The outer face of a robot's wheel motor is bare metal with screw holes and a tyre valve. A trim cover should hide it and carry a raised triangular badge. z is measured from the wheel's middle plane; the motor's flat face is at z = 39.

- Fixing: three M4 button screws, heads 7.6 mm, on a 100 mm circle at 60, 180 and 300 degrees.
- Valve: at 180 degrees on a 69 mm radius, 8 mm across, standing 7 mm out of the face. It must be usable with the cover on.
- The rim's flange ends at 86 mm radius.
- Nothing beyond z = 55, so that doorways are not scraped.
- Turns at 340 rpm; splashes and light scuffs.
- 200 a year, no budget for a mould.

With no mould allowed, the cover is printed in black PA12 powder. That also makes the raised badge free, and the nylon is tough enough for scuffs.

It is a shallow dish of 144 mm diameter with a 2.5 mm front at z = 45. The edge slopes back to the motor's face, so a door frame slides off it. The badge, a triangular frame, adds 2 mm and brings the outermost point to z = 47.

Three 13 mm bosses stand on the motor's face and carry the clamping force past the thin front. Each is counterbored 8.5 mm wide, leaving 3 mm under the screw head, and the heads end up below the surface.

A 20 mm opening clears the valve. It breaks through the dish's edge and forms a notch. The valve stands about 4 mm above the sloping edge there, so its cap can be gripped. The width is for a pump's screw-on connector, some 14 mm across, which goes in with 3 mm to spare all round. An 11 mm opening would leave only 1.5 mm round the valve and keep the connector out, so that the tyre could not be pumped up with the cover on. At 20 mm there is still 2.5 mm to the nearest boss.

The model, in CadQuery:

```python
"""Wheel cover."""

import cadquery as cq

CLEAR = {3: 3.4, 4: 4.5, 5: 5.5, 6: 6.6}  # clearance holes
LIP_OUT = 39
POST_R = 50
CAP_R, CAP_H, CAP_WALL, CAP_SEAT = 72, 6, 2.5, 3
VALVE_R = 69


def cap_holes(d, z, height):
    """Cylinders at the three posts, from z upwards."""
    return (
        cq.Workplane("XY", origin=(0, 0, z))
        .polarArray(POST_R, 60, 360, 3)
        .circle(d / 2)
        .extrude(height)
    )


top = LIP_OUT + CAP_H

cover = (
    cq.Workplane("XZ")
    .polyline([
        (0, top - CAP_WALL),
        (CAP_R - 10, top - CAP_WALL),
        (CAP_R - 5, LIP_OUT),
        (CAP_R, LIP_OUT),
        (CAP_R, LIP_OUT + 1),
        (CAP_R - 8, top),
        (0, top),
    ])
    .close()
    .revolve(360, (0, 0, 0), (0, 1, 0))
)

badge = (
    cq.Workplane("XY", origin=(0, 0, top))
    .polygon(3, 2 * 58)
    .extrude(2)
    .edges("|Z")
    .fillet(6)
    .cut(cq.Workplane("XY", origin=(0, 0, top)).polygon(3, 2 * 42).extrude(2))
)

rear_valve = cq.Workplane("XY", origin=(-VALVE_R, 0, LIP_OUT)).circle(20 / 2).extrude(CAP_H)

cover = (
    cover.union(badge)
    .union(cap_holes(2 * 6.5, LIP_OUT, CAP_H))
    .cut(cap_holes(CLEAR[4], LIP_OUT, CAP_H))
    .cut(cap_holes(8.5, LIP_OUT + CAP_SEAT, CAP_H - CAP_SEAT))
    .cut(rear_valve)  # lets a pump's connector in
)

result = cover
```
